When a saw's bow is lifted, this finger on its hinge shaft must push a locking bolt down its bore. The shaft is 20 mm in diameter, turns with the bow, and has an 8 mm cross hole that is horizontal when the bow is level. The bolt is 12 mm thick; its axis passes 34 mm below the shaft's and rises at 22 degrees away from the bow, and its end stands 5.5 mm past the nearest point. Contact should begin at 45 degrees of lift, and the bolt must be down 23 mm at 85 degrees. If it is blocked, an operator can still put 140 N m on the shaft at 48 degrees. The finger works in a pocket 20 mm wide whose floor is 43 mm below the shaft's axis, and must come off for repair. 1,200 are needed yearly.

I put a round nose of 8 mm radius at 34 mm from the shaft, the same distance as the bolt's axis. It points away from the level bow and swings down onto the bolt at 45 degrees. Over the whole push it stays within 3 mm of the bolt's centre. At 85 degrees it has moved the bolt 23.4 mm.

The finger is 16 mm wide, with 2 mm free on each side, and its tip clears the pocket's floor by 1 mm. A waist behind the nose keeps everything else off the bolt.

The blocked bolt loads the nose with 140 / 0.034 = 4.1 kN across the finger. In the 9.6 mm waist that bends with about 175 MPa, so I use C45, milled from flat bar.

An 8 mm pin through hub and shaft carries the torque. A 4 mm hole through the nose lets a punch drive it out.

The part in FreeCAD (millimetres):

```python
"""Lock-out finger. Pinned to the hinge shaft; the pin is driven out through the small hole in the nose."""

from math import acos, cos, degrees, radians, sin, tan
import FreeCAD as App
import Part
from FreeCAD import Vector

LOCK_R = 34
LOCK_HUB = 18
LOCK_NOSE = 8
LOCK_WAIST = 10
LOCK_W = 16
CROSS_PIN = 8
HINGE_D = 20
X = Vector(1, 0, 0)
Y = Vector(0, 1, 0)
DRILL_POINT = tan(radians(20)) / 2  # of the diameter
O = Vector(0, 0, 0)


def polar(r, angle, centre=O):
    return centre + Vector(r * cos(radians(angle)), 0, r * sin(radians(angle)))


def drilled(along, start, d, depth):
    """A blind hole that ends in the drill's point."""
    shank = Part.makeCylinder(d / 2, depth, start, along)
    return shank.fuse(Part.makeCone(d / 2, 0, DRILL_POINT * d, start + along * depth, along))


def lock_finger_outline():
    """Nose, waist and hub, each arc running into the next, so that only the nose touches the bolt."""
    hub, nose = LOCK_HUB + LOCK_WAIST, LOCK_NOSE + LOCK_WAIST
    at_hub, at_nose = (degrees(acos((a ** 2 + LOCK_R ** 2 - b ** 2) / (2 * a * LOCK_R))) for a, b in ((hub, nose), (nose, hub)))
    nose_centre = Vector(LOCK_R, 0, 0)

    def waist(side):
        centre = polar(hub, side * at_hub)
        return Part.Arc(polar(LOCK_HUB, side * at_hub),
                        polar(LOCK_WAIST, side * (at_hub - 180 - at_nose) / 2, centre),
                        polar(LOCK_NOSE, side * (180 - at_nose), nose_centre))

    arcs = [
        Part.Arc(polar(LOCK_HUB, at_hub), polar(LOCK_HUB, 180), polar(LOCK_HUB, -at_hub)),
        waist(-1),
        Part.Arc(polar(LOCK_NOSE, at_nose - 180, nose_centre), polar(LOCK_NOSE, 0, nose_centre),
                 polar(LOCK_NOSE, 180 - at_nose, nose_centre)),
        waist(1),
    ]
    return Part.Wire([arc.toShape() for arc in arcs])


profile = Part.Face(lock_finger_outline()).translated(Y * (-LOCK_W / 2))
part = profile.extrude(Y * LOCK_W)
part = part.cut(Part.makeCylinder(HINGE_D / 2, LOCK_W, Y * (-LOCK_W / 2), Y))
part = part.cut(drilled(X, X * -LOCK_HUB, CROSS_PIN - 0.02, 2 * LOCK_HUB + 1))
part = part.cut(Part.makeCylinder(4 / 2, LOCK_R + LOCK_NOSE, O, X))

result = part
Part.show(result)
```
